A grease-filled planetary gearbox is closed on its motor side by this cover, which also carries the input shaft; a helical pinion pushes that shaft 280 N either way in running and 660 N in an emergency stop, and it may move only 0.02 mm. From the cover's motor end, a 35 x 7 mm shaft seal starts at 0, a ball bearing 47 mm outside and 12 wide at 11, and the 90 mm steel housing at 30, with a 77.99 mm bore free for 4.5 mm and eight M3 threads on 84 mm, the first at 22.5 degrees; a 65 mm plate turns in that bore, its face at 29. A motor plate with a 50 mm bore seats at 4 mm, held by four M5 screws on 62 mm, on the axes, reaching 10 mm in; dust must stay out, mass counts, and we build 3,000 a year.

Aluminium 6061-T6 keeps the mass down, and bar suits a round part. The housing spigot and the bearing seat are turned in one chucking, so the pinion runs true to the gears.

The bearing sits against a shoulder. A groove for a 47 mm retaining ring lies 0.5 mm further out than the ring needs, and a gauged shim fills that gap. This matters because the outer ring comes loose in warm aluminium and the thrust reverses.

The spigot is 4.3 mm long, 0.2 short of the next bearing, and has a groove for a 76 x 1 O-ring, which it squeezes by a quarter. Its 71 mm bore clears the turning plate by 3 mm all round, and the floor lies 1.5 mm below it.

The M3 screws have to sit outside the 78 mm bore, so their 6.5 mm pockets break out through the cone that narrows the cover to 71 mm. The M5 threads are 12 mm deep, for aluminium.

CAD program (OpenSCAD, mm):

```openscad
// Rear cover. Closes the housing and carries the input bearing and seal. Origin: motor end, where the spigot enters the motor plate (the adapter).
// Levels named Z_ count from the motor's face, 21 mm before that origin.

$fn = 96;
TURNED_FN = 192; // large diameters
EPS = 0.1;

LENGTH = 110;
BODY_D = 90; // housing and rear cover
EDGE = 0.5; // usual chamfer
BREAK = 0.3; // small chamfer
LEAD_IN = [1.0, 0.4]; // along and across the axis, where a seal or a pressed piece enters
FLANGE_T = 7;
FLANGE_TO_OUTPUT = 30;
BODY_L = 22;
COVER_FOOT_D = 71;
COVER_CONE_H = 10;
COVER_PCD = 84;
COVER_SCREWS = 8;
ADAPTER_H = 25;
ADAPTER_BORE = 50;
ADAPTER_SPIGOT_L = 4;
ADAPTER_PCD = 62;
ADAPTER_SCREWS = 4;
ADAPTER_M = 5;
MAIN_BEARING = [60, 78, 10];
INPUT_BEARING = [25, 47, 12];
INPUT_SHOULDER_D = 42;
BEARING_GRIP = 0.01; // k5 journals and M6 seats
MAIN_SEAT_D = MAIN_BEARING[1] - BEARING_GRIP;
INPUT_SEAT_D = INPUT_BEARING[1] - BEARING_GRIP;
IN_SEAL = [24, 35, 7]; // DIN 3760
IN_SEAL_SHOULDER_D = 31;
IN_SEAL_WALL = 1.5;
BORE_RING_T = 1.75; // DIN 472 47
BORE_GROOVE_D = 49.5;
BORE_GROOVE_W = 1.85;
SHIM_T = 0.5;
ORING_GROOVE_D = 76.5;
ORING_GROOVE_W = 1.4;
ORING_UP = 1.5;
SPIGOT_L = 4.3;
SPIGOT_BORE = 71;
SPIGOT_PLAY = 0.02;
COVER_DISH = 2.5;
PITCH = 0.8; // M5
CLEARANCE_D = 3.4; // M3
COUNTERBORE_D = 6.5; // M3
ADAPTER_THREAD_L = 12;
DRILL_POINT = 140;
Z_FACE = LENGTH - FLANGE_TO_OUTPUT;
Z_FLANGE = Z_FACE - FLANGE_T;
Z_SEAM = Z_FLANGE - BODY_L;
Z_INPUT_BEARING = 32;
Z_INPUT_SHOULDER = Z_INPUT_BEARING + INPUT_BEARING[2];
Z_BORE_GROOVE = Z_INPUT_SHOULDER + SHIM_T + BORE_RING_T;
Z_COVER = ADAPTER_H - ADAPTER_SPIGOT_L;
Z_CONE = ADAPTER_H + COVER_CONE_H;
Z_COVER_SCREW = Z_CONE + EDGE; // the pockets just nick the cover's lower edge
Z_SPIGOT = Z_SEAM + SPIGOT_L;
Z_ORING = Z_SEAM + ORING_UP;

// The point at a given length from one corner towards another.
function towards(a, b, length) =
    let (share = length / norm([(b[0] - a[0]) / 2, b[1] - a[1]]))
    [a[0] + (b[0] - a[0]) * share, a[1] + (b[1] - a[1]) * share];

// Corners [diameter, level, chamfer] as plain [diameter, level]; a pair of chamfer lengths lies before and after its corner.
function chamfered(rows) =
    let (n = len(rows))
    [for (k = [0 : n - 1])
        let (row = rows[k])
        each len(row) == 2 ? [row] :
            let (lengths = is_list(row[2]) ? row[2] : [row[2], row[2]])
            [towards(row, rows[(k + n - 1) % n], lengths[0]),
             towards(row, rows[(k + 1) % n], lengths[1])]];

// The section of a turned piece, whose own origin lies at the level base.
module half_section(rows, base = 0) {
    polygon([for (p = chamfered(rows)) [p[0] / 2, p[1] - base]]);
}

// The four corners of a groove in the diameter d.
function groove(d, floor_d, z_from, z_to) =
    [[d, z_from], [floor_d, z_from], [floor_d, z_to], [d, z_to]];

// The length of a drill's point.
function point_l(d) = d / 2 / tan(DRILL_POINT / 2);

// The depth of a blind thread's core hole.
function drilled_l(thread_l) = thread_l + 3 * PITCH;

// A blind thread below z = 0, with its chamfer, core hole and drill point.
module tapped_hole(m, thread_l) {
    core = m - PITCH;
    deep = drilled_l(thread_l);
    rotate_extrude()
        half_section([[0, EPS], [m + PITCH, EPS], [m + PITCH, 0], [m, -PITCH / 2],
                      [m, -thread_l], [core, -thread_l],
                      [core, -deep], [0, -deep - point_l(core)]]);
}

module polar(pcd, count, start = 0) {
    for (k = [0 : count - 1])
        rotate([0, 0, start + k * 360 / count])
            translate([pcd / 2, 0, 0])
                children();
}

small = ADAPTER_BORE - SPIGOT_PLAY;
large = MAIN_SEAT_D - SPIGOT_PLAY;
seat = INPUT_SEAT_D;
seal_top = Z_COVER + IN_SEAL[2];

difference() {
    rotate_extrude($fn = TURNED_FN)
        half_section([
            [IN_SEAL[1], Z_COVER, LEAD_IN],
            [small, Z_COVER, EDGE],
            [small, ADAPTER_H],
            [COVER_FOOT_D, ADAPTER_H],
            [BODY_D, Z_CONE],
            [BODY_D, Z_SEAM, BREAK],
            [large, Z_SEAM],
            each groove(large, ORING_GROOVE_D, Z_ORING - ORING_GROOVE_W / 2, Z_ORING + ORING_GROOVE_W / 2),
            [large, Z_SPIGOT, BREAK],
            [SPIGOT_BORE, Z_SPIGOT, BREAK],
            [SPIGOT_BORE, Z_SEAM - COVER_DISH],
            [seat, Z_SEAM - COVER_DISH, EDGE],
            each groove(seat, BORE_GROOVE_D, Z_BORE_GROOVE, Z_BORE_GROOVE - BORE_GROOVE_W),
            [seat, Z_INPUT_BEARING],
            [INPUT_SHOULDER_D, Z_INPUT_BEARING],
            [INPUT_SHOULDER_D, seal_top + IN_SEAL_WALL],
            [IN_SEAL_SHOULDER_D, seal_top + IN_SEAL_WALL],
            [IN_SEAL_SHOULDER_D, seal_top],
            [IN_SEAL[1], seal_top]
        ], Z_COVER);

    // screw holes, whose pockets break out through the cone
    polar(COVER_PCD, COVER_SCREWS, 180 / COVER_SCREWS) {
        cylinder(d = CLEARANCE_D, h = Z_SPIGOT - Z_COVER);
        translate([0, 0, ADAPTER_H - Z_COVER])
            cylinder(d = COUNTERBORE_D, h = Z_COVER_SCREW - ADAPTER_H);
    }

    // threads for the adapter
    translate([0, 0, ADAPTER_SPIGOT_L])
        polar(ADAPTER_PCD, ADAPTER_SCREWS)
            rotate([180, 0, 0])
                tapped_hole(ADAPTER_M, ADAPTER_THREAD_L);
}
```
